- Closes the front end of a telescopic crane boom's innermost section, against mud and water.
- The section is a six-sided tube with a wall of 5. All six faces lie 58 mm from its axis: two upright sides, and a roof and keel that each slope at 20 degrees from a middle ridge.
- The tube is cut square, and its end face is the datum. Brackets for hook and cylinder end at least 20 mm behind it. Nothing stands in front.
- The end may be run flat against rock or a prop with the full 31 kN of the extension cylinder.
- The next larger section's mouth stays at least 155 mm behind the end.
- Wanted: 30 a year.

The cap has to seal, and it has to pass a push of 31 kN into the tube. Laid over the end, rather than fitted inside, it bears directly on the whole wall: about 1950 mm² of steel, so 16 MPa. The weld then only has to hold and seal.

I let it overhang the tube by 12 mm on all six sides, which gives a ledge for a fillet weld and keeps knocks off the tube's edge. The mouth behind is far enough away that this wider rim never meets it.

It is 10 mm S355, laser-cut as a hexagon with its faces 70 mm from the axis. The four side corners are rounded by 18 mm. There is no hole, because the section has to be closed here.

The part in CadQuery (millimetres):

```python
"""Boom tip cap."""

import math
import cadquery as cq

ROOF = 20
SECTIONS = {"outer": (85, 6, 14, -30, 1560), "middle": (71.5, 6, 14, 5, 1690), "inner": (58, 5, 10, 60, 1845)}  # half width, wall, bend radius, from, to


def cos(degrees):
    return math.cos(math.radians(degrees))


def hex_outline(half, r):
    """The boom's section about its axis, every face that far from it."""
    side, ridge = half * math.tan(math.radians(45 - ROOF / 2)), half / cos(ROOF)
    corners = [(half, -side), (half, side), (0, ridge), (-half, side), (-half, -side), (0, -ridge)]
    return cq.Sketch().polygon(corners + corners[:1]).vertices("<X or >X").fillet(r)


def make_boom_tip_cap():
    return cq.Workplane("XY").placeSketch(hex_outline(SECTIONS["inner"][0] + 12, 18)).extrude(10)


result = make_boom_tip_cap()
```
